A tilting camera hangs under the nose of a toy quadcopter, and this part carries it. Datum: middle of the tilt axis; x across, y to the tail, z up.

The housing is 20 mm wide, closes round its pivots in two halves, and swings at radius 7.8 behind its lens. Its eyes on the axis are 3.9 mm bores from |x| 6.9 to 8.8, then 5.3 mm seats out to its sides for 3.5 × 1 mm O-rings, to be squeezed 0.2 mm. Each side face has a 1 mm deep track outside radius 5.4. To stop the camera level and straight down, a stop must fill y 0 to 1.2 above the axis.

The shell offers a flat at z 11.8 in a socket 28.3 × 15.9 mm, open below z 7.8, with 3.6 mm holes at x ±8 up to z 16.2 for screws from above. A 7 mm wide flex passes up at y 5.2.

Thumbs push with 10 N at the lens, 9.4 mm out. 200,000 a year.

Since the housing closes round its pivots, the trunnions can be moulded solid with the yoke: no pins, and nothing to spring apart. Each is 3.7 mm across and 2.4 mm long, which stretches the O-ring slightly and leaves 0.8 mm in the seat for its 1 mm cord.

Two cheeks stand 20.4 mm apart, 0.2 mm clear of the housing on each side, under a 1.4 mm roof. They are 3.8 mm thick with 1 mm cores from behind, which leave walls of 0.75 to 1.6 mm, apart from a low round dome on each outer face. The cores reach y -6.4 and z -6.4, their lower front corner rounded at radius 6.4 about the axis: if they ended at y -3.8 and z -3, the cheeks would stay solid for 4 mm in front and almost 5 mm at the bottom, and sink there. Behind y 2.8, where the cheek's curve has thinned their floor to 0.8 mm, they open downward. The cheeks' edges have a 0.4 mm bevel, which leaves 0.75 mm of outer wall at the back; a 1.3 mm bevel would thin it there to a sharp edge of no thickness. In front the larger bevel would do no harm, but the two sizes would meet in a step at the cheek's lowest point. A lug on each cheek stands out 1 mm and reaches 0.8 mm into the track. A 10 N push gives 10 × 9.4 / 6.6 = 14 N, or 7 N a lug, about 3 MPa in shear.

Two bosses rise into the shell's holes and take the screws. They end 0.1 mm short of the holes' ends, so that the top bears on the shell's flat, and not they. The top has no draft: with 1° each way from the middle it would meet the flat only along a line under both screws, with 0.14 mm of air at front and back, and a thumb could rock it. A slot in the roof, open at the back, lets the flex through. It is 7.6 mm wide, since 7.03 mm would leave a 7 mm flex no play. The shell's 7 mm slot above it and the 7.1 mm slot by which the flex leaves the housing are as tight, and the designers of those two parts are asked to widen them to 7.6 mm as well. The ABS mould parts through the tilt axis, which frees trunnions and lugs; one slide forms the screw pilots, the top and its bosses, since a top without draft would scrape along the mould's halves.

CAD program (CadQuery, mm):

```python
"""Camera yoke."""

import math
import cadquery as cq

DRAFT = 1.0
LEAN = math.tan(math.radians(DRAFT))
PILOT_D = 1.1
BOSS_D = 3.2
CAMERA_R = 7.8
CHEEK_IN, CHEEK_OUT, CHEEK_BEVEL, DOME_D, DOME_H, YOKE_TOP, YOKE_ROOF = 10.2, 14, 0.4, 10.6, 1.3, 11.8, 1.4
TRUNNION_D = 3.7
TRUNNION_L = 2.4
STOP_T = 1.2
STOP_R = 5.4
YOKE_BOSS_X = 8
YOKE_BOSS_TOP = 16.2
FLEX_W = 7
FLEX_Y = 5.2
FLEX_PLAY = 0.3  # on each side

roof = YOKE_TOP - YOKE_ROOF
boss_top = YOKE_BOSS_TOP - 0.1  # short of the ends of the shell's holes, so that the flat top bears
side = CAMERA_R + 1  # clear of the body, in front and behind


def window(y):
    """The outline of the opening between the cheeks at y."""
    by = abs(y) * LEAN
    x, top = CHEEK_IN + by, roof + by
    return cq.Workplane("XZ", origin=(0, y, 0)).polyline([(-x, -12), (x, -12), (x, top), (-x, top)]).close().val()


def core_section(y, by, blend=0.4):
    """The outline of a cheek's core at y, with its sides moved outward; its upper corners are blended."""
    x0, x1 = CHEEK_IN + 1.4 - by, CHEEK_OUT - 1.4 + by
    bottom, top = -CAMERA_R - 3, YOKE_TOP - 1.6 + by
    return (
        cq.Workplane("XZ", origin=(0, y, 0))
        .moveTo(x0, bottom)
        .lineTo(x0, top - blend)
        .bezier([(x0, top), (x0 + blend, top)], includeCurrent=True)
        .lineTo(x1 - blend, top)
        .bezier([(x1, top), (x1, top - blend)], includeCurrent=True)
        .lineTo(x1, bottom)
        .close()
        .val()
    )


def cheek_core():
    """The cheeks are cored from behind, round about the axis in front. Where the cheek's curve has thinned their floor, the cores open downward."""
    reach, back, opening = CAMERA_R - 1.4, CAMERA_R + 2, 2.8
    middle = -reach * math.sqrt(0.5)
    core = (
        cq.Workplane("YZ", origin=(CHEEK_IN, 0, 0))
        .moveTo(-reach, 0)
        .threePointArc((middle, middle), (0, -reach))
        .lineTo(opening, -reach - opening * LEAN)
        .lineTo(opening, -back)
        .lineTo(back, -back)
        .lineTo(back, YOKE_TOP)
        .lineTo(-reach, YOKE_TOP)
        .close()
        .extrude(CHEEK_OUT - CHEEK_IN)
    )
    y0, y1 = back - 1, -reach - 0.1
    sections = [core_section(y0, (y0 - y1) * LEAN), core_section(y1, 0)]
    return core.intersect(cq.Workplane(obj=cq.Solid.makeLoft(sections, True)))


yoke = (
    cq.Workplane("YZ")
    .moveTo(-CAMERA_R, 0)
    .threePointArc((0, -CAMERA_R), (CAMERA_R, 0))
    .lineTo(CAMERA_R, YOKE_TOP + 1)
    .lineTo(-CAMERA_R, YOKE_TOP + 1)
    .close()
    .extrude(CHEEK_OUT, both=True)
    .faces("<X or >X")
    .edges()
    .chamfer(CHEEK_BEVEL)
)

# the sides are drafted; the top stays level, and a slide forms it
widest = CHEEK_OUT - 0.02
narrowest = widest - side * LEAN
drafted = (
    cq.Workplane("XY", origin=(0, 0, -12))
    .polyline([(widest, 0), (narrowest, side), (-narrowest, side), (-widest, 0), (-narrowest, -side), (narrowest, -side)])
    .close()
    .extrude(YOKE_TOP + 12)
)
yoke = yoke.intersect(drafted)
yoke = yoke.cut(cq.Workplane(obj=cq.Solid.makeLoft([window(-side), window(0), window(side)], True)))

dome = (
    cq.Workplane(
        obj=cq.Solid.makeCone(
            (DOME_D + 0.6) / 2, (DOME_D - 3) / 2, DOME_H + 0.5, cq.Vector(CHEEK_OUT - 0.5, 0, 0), cq.Vector(1, 0, 0)
        )
    )
    .faces(">X")
    .edges()
    .fillet(2)
)

# trunnions and tilt stops
trunnion = (
    cq.Workplane("YZ", origin=(CHEEK_IN - TRUNNION_L, 0, 0))
    .circle(TRUNNION_D / 2)
    .extrude(TRUNNION_L + 0.3)
)
stop = cq.Workplane("XY", origin=(CHEEK_IN - 1, 0, STOP_R + 0.3)).box(
    1.3, STOP_T, CAMERA_R - 0.2 - STOP_R - 0.3, centered=False
)

boss_h = boss_top - (YOKE_TOP - 0.3)
boss_r = (BOSS_D + 0.2) / 2
boss = cq.Workplane(
    obj=cq.Solid.makeCone(
        boss_r + boss_h * LEAN, boss_r, boss_h, cq.Vector(YOKE_BOSS_X, 0, YOKE_TOP - 0.3), cq.Vector(0, 0, 1)
    )
)

for feature in (dome, trunnion, stop, boss):
    yoke = yoke.union(feature).union(feature.mirror("YZ"))

core = cheek_core()
yoke = yoke.cut(core).cut(core.mirror("YZ"))

# The holes for thread-forming screws, with their lead-in
yoke = (
    yoke.copyWorkplane(cq.Workplane("XY", origin=(0, 0, boss_top)))
    .pushPoints([(-YOKE_BOSS_X, 0), (YOKE_BOSS_X, 0)])
    .cskHole(PILOT_D, PILOT_D + 0.4, 2 * math.degrees(math.atan(0.2 / 0.3)), depth=boss_h)
)

flex_x, flex_y = FLEX_W / 2 + FLEX_PLAY, FLEX_Y - 1
flex_back = flex_x + (side - flex_y) * LEAN
flex = (
    cq.Workplane("XY", origin=(0, 0, roof - 1))
    .polyline([(-flex_x, flex_y), (flex_x, flex_y), (flex_back, side), (-flex_back, side)])
    .close()
    .extrude(YOKE_ROOF + 2)
)

result = yoke.cut(flex)
```
